This piece joins the handle of a rail cutter to its lever bars and to the links that do the work. All distances run along the lever from its pivot.

- Two lever bars, 4 mm thick and 16 mm wide, lie outside it with their inner faces 30 mm apart. They have holes at 117 and 137.5 and end at 145.5.
- Two links, 2.5 mm thick and 16 mm wide, are centred 4.4 mm either side of the middle. They turn a few degrees on an 8 mm pin at 117, which also passes through the bars.
- The handle is a tube with a 21.05 mm turned end, starting at 149, secured by a 5 mm cross pin at 162.
- A stop post meets the underside at about 151, 12.5 mm below the axis.
- Loads: 5.8 kN from the links; 300 N from the hand at 242.5.
- Make 1,500 a year.

Five neighbours meet here, so a solid block is simpler than anything built up. It is milled from C45 bar, 30 wide to fill the space between the bars and 25 high to meet the stop, and then blackened.

Two slits, 3 mm wide, take the links with 0.25 mm a side. They run out through the front end, so a saw can cut them. The pin is then supported on both sides of each link.

The hand's moment about the link pin is 300 × 125.5 = 38 Nm. The bars take it between the pin and a second fixing at 137.5, with 37.65 / 0.0205 = 1.8 kN there, shared by an M8 bolt on each side.

The tube sits in a 21 mm bore, 23 mm deep, as a light press fit. The rear edges have 5 mm chamfers that run out at 146, just behind the bars, so the bars keep a full flat seat.

The model, in CadQuery:

```python
"""Handle block. It lies along x, which counts from the lever's pivot."""

import cadquery as cq

PLAY = 0.25  # beside each plate that swings; it covers the tolerance of rolled stock
PIN_D = 8
ROCKER_T = 5.8
LINK_T = 2.5
LINK_PIN = 117
BOLT_AT = 137.5
BLOCK_FROM, BLOCK_TO, BLOCK_W, BLOCK_H, BLOCK_CHAMFER, CHAMFER_FROM = 109, 172, 30, 25, 5, 151
SLIT_W, SLIT_TO = LINK_T + 2 * PLAY, 129
LINK_Y = ROCKER_T / 2 + PLAY + LINK_T / 2
TUBE_FROM = 149
SOCKET_D = 21
CROSS_AT = 162
CROSS_D = 5

block = (
    cq.Workplane("XY", origin=((BLOCK_FROM + BLOCK_TO) / 2, 0, 0))
    .box(BLOCK_TO - BLOCK_FROM, BLOCK_W, BLOCK_H)
    .edges("|Y and <X")
    .chamfer(BLOCK_CHAMFER)
)

# stopped chamfers round the socket
block = block.cut(
    cq.Workplane("YZ", origin=(CHAMFER_FROM, 0, 0))
    .rarray(BLOCK_W, BLOCK_H, 2, 2)
    .polygon(4, 2 * BLOCK_CHAMFER)
    .extrude(BLOCK_TO - CHAMFER_FROM)
)
for y in (-BLOCK_W / 2, BLOCK_W / 2):
    for side in (1, -1):
        cone = cq.Solid.makeCone(
            BLOCK_CHAMFER,
            0,
            BLOCK_CHAMFER,
            cq.Vector(CHAMFER_FROM, y, side * BLOCK_H / 2),
            cq.Vector(0, 0, -side),
        )
        block = block.cut(cq.Workplane(obj=cone))

slits = (
    cq.Workplane("XY", origin=(BLOCK_FROM, 0, 0))
    .rarray(1, 2 * LINK_Y, 1, 2)
    .box(2 * (SLIT_TO - BLOCK_FROM), SLIT_W, BLOCK_H)
)
block = block.cut(slits)

for x, d in ((LINK_PIN, PIN_D), (BOLT_AT, 8), (CROSS_AT, CROSS_D)):  # pin, M8, spring pin
    block = block.cut(
        cq.Workplane("XZ", origin=(x, 0, 0)).circle(d / 2).extrude(BLOCK_W, both=True)
    )

socket = (
    cq.Workplane("YZ", origin=(TUBE_FROM, 0, 0))
    .circle(SOCKET_D / 2)
    .extrude(BLOCK_TO - TUBE_FROM)
)

result = block.cut(socket)
```
